The lower end cover of a transformer takes in cooling air through louvres that open downward. A wire of up to 400 mm, pushed up through them, could reach a live bar. A guard on the back of the cover must stop it.

- Seven columns of eight louvres fill a field 960 mm wide, from 140 to 312 mm above the floor. Their openings total 0.033 m², and the guard must not throttle them.
- The nearest live bars stand 282 mm behind the cover's back, with their lower ends 280 mm above the floor. The next stand 322 mm behind it, with theirs at 260 mm.
- The cover is flat above the louvres, and is 1128 mm wide between its side flanges.
- The guard comes out with the cover, through an opening 1078 mm wide.
- It sees only indoor air and carries no load.
- 200 a year.

The wire comes from below and climbs, so the guard has to hang over the louvres like a canopy and leave the air a way out underneath. It is one 2 mm steel sheet, laser cut, with a single bend.

An upright lip, 25 mm high, lies on the flat of the cover for spot welds. From the bend, 335 mm above the floor, the sheet leans down and inward at 35° from the vertical. Its free edge is 169 mm high and 117 mm behind the cover.

The worst wire enters by the lowest louvre, at 140 mm, and just clears that edge. It climbs 29 mm in 117 mm, so at the nearest bars it is about 210 mm high, under their ends at 280 mm. At the next it is about 220 mm high, under 260 mm.

The guard is 1000 mm wide, 20 mm past the louvres at each side, and passes the 1078 mm opening. The gap below its edge is 1.0 × 0.117 = 0.117 m², over three times the louvres' own. It is powder coated with the cover.

The part in CadQuery (millimetres):

```python
"""End louvre guard. Y points up and Z outward; the origin lies on the cover's back at the bend, 335 above the floor."""

from math import cos, radians, sin, tan
import cadquery as cq

SHEET = 2
BAFFLE_LEAN = 35
BAFFLE_H = 166
BAFFLE_LIP = 25
LOUVRE_L = 108
LOUVRE_COLUMN_PITCH = 142
END_COLUMNS = 7
GUARD_OVER = 20
BAFFLE_DEEP = BAFFLE_H * tan(radians(BAFFLE_LEAN))

half_length = (END_COLUMNS - 1) / 2 * LOUVRE_COLUMN_PITCH + LOUVRE_L / 2 + GUARD_OVER
miter = SHEET / 2 * tan(radians(BAFFLE_LEAN / 2))
end_y = SHEET / 2 * sin(radians(BAFFLE_LEAN))
end_z = SHEET / 2 * cos(radians(BAFFLE_LEAN))

section = [
    (BAFFLE_LIP, 0),
    (-miter, 0),
    (-BAFFLE_H - end_y, -SHEET / 2 - BAFFLE_DEEP + end_z),
    (-BAFFLE_H + end_y, -SHEET / 2 - BAFFLE_DEEP - end_z),
    (miter, -SHEET),
    (BAFFLE_LIP, -SHEET),
]

result = (
    cq.Workplane("YZ")
    .polyline(section)
    .close()
    .extrude(half_length, both=True)
    # the bend: inside, then outside
    .edges(cq.selectors.NearestToPointSelector((0, miter, -SHEET)))
    .fillet(SHEET)
    .edges(cq.selectors.NearestToPointSelector((0, -miter, 0)))
    .fillet(2 * SHEET)
)
```
